Please design the hub that joins a worm wheel's plastic rim to the lead screw of a gate ram. Datum: the wheel's mid-plane on its axis, z forward.

The toothed rim is formed round the hub. It is 14 mm wide with a root diameter of 33.8 mm. Two angular contact bearings, 15 mm bore and 11 mm wide, have their inner faces at z = ±12. The screw's 9.97 mm tail, with a flat 4.1 mm from its centre that stops 5 mm short of the shoulder, enters from the front until its 16 mm shoulder stops at z = 23.3. An M5 screw with a 15 mm washer pulls it tight from the hub's rear face at z = -23.3.

The hub passes 5.34 N m from rim to screw, and 2,200 N of thrust either way into the bearings, at 188 rpm. Yearly need: 20,000.

Bearings, rim and screw all have to run on one axis, so both 15 mm journals are ground in one holding. The steel is 11SMnPb30, which turns quickly; nothing slides on it.

Between the journals the body is 20 mm across, and its shoulders push on the bearings' inner rings. The thinnest section in the thrust's path is the front journal over the bore's 10.5 mm mouth: 2,200 / 90 mm² = 24 MPa.

In the middle stands a collar, 30 mm across and 11 mm wide, to be knurled. The rim covers it by 1.5 mm at each side and can't slip off. At its radius the torque is only about 360 N, spread round the knurl.

The bore is broached right through with one flat, 0.03 mm clear of the screw's. The wider mouth, 6 mm deep, clears the end of the screw's flat.

The part in FreeCAD (millimetres):

```python
"""Wheel hub."""

from math import radians, sqrt, tan

import FreeCAD as App
import Part
from FreeCAD import Vector

HUB_D, HUB, HUB_END, KNURL_D, KNURL_W, HUB_MOUTH_D, HUB_MOUTH_L = 20, 12, 23.3, 30, 11, 10.5, 6
BEARING = (15, 35, 11)
SEAT_PLAY = 0.01
TAIL_D = 10
FLAT = 4.1


def turned(*profile):
    """A round body from its (diameter, z) corners."""
    points = [Vector(d / 2, 0, z) for d, z in profile]
    face = Part.Face(Part.makePolygon(points + points[:1]))
    return face.revolve(Vector(0, 0, 0), Vector(0, 0, 1), 360)


def with_flat(d, flat):
    x = sqrt((d / 2) ** 2 - flat**2)
    start, end = Vector(-x, flat, 0), Vector(x, flat, 0)
    arc = Part.Arc(start, Vector(0, -d / 2, 0), end).toShape()
    return Part.Face(Part.Wire([arc, Part.LineSegment(end, start).toShape()]))


def blind_hole(d, depth, point=118):
    """Drilled from z = 0 downward."""
    return turned((0, 0), (d, 0), (d, -depth), (0, -depth - d / 2 / tan(radians(point / 2))))


HUB_LAND = BEARING[0] + SEAT_PLAY
HUB_HALF = [
    (HUB_LAND - 0.6, HUB_END),
    (HUB_LAND, HUB_END - 0.3),
    (HUB_LAND, HUB),
    (HUB_D, HUB),
    (HUB_D, KNURL_W / 2 + 0.5),
    (HUB_D + 1, KNURL_W / 2),
    (KNURL_D, KNURL_W / 2),
]


def hub_blank():
    return turned((0, -HUB_END), *[(d, -z) for d, z in HUB_HALF], *HUB_HALF[::-1], (0, HUB_END))


def hub_bore():
    """Round, with one flat that drives the screw."""
    return with_flat(TAIL_D, FLAT + 0.03)


# It runs in both bearings, so the gear is whole before the screw is put in; the rim is moulded on its knurl
bore = hub_bore().translated(Vector(0, 0, -HUB_END)).extrude(Vector(0, 0, 2 * HUB_END))
mouth = blind_hole(HUB_MOUTH_D, HUB_MOUTH_L).translated(Vector(0, 0, HUB_END))
result = hub_blank().cut(bore).cut(mouth)
Part.show(result)
```
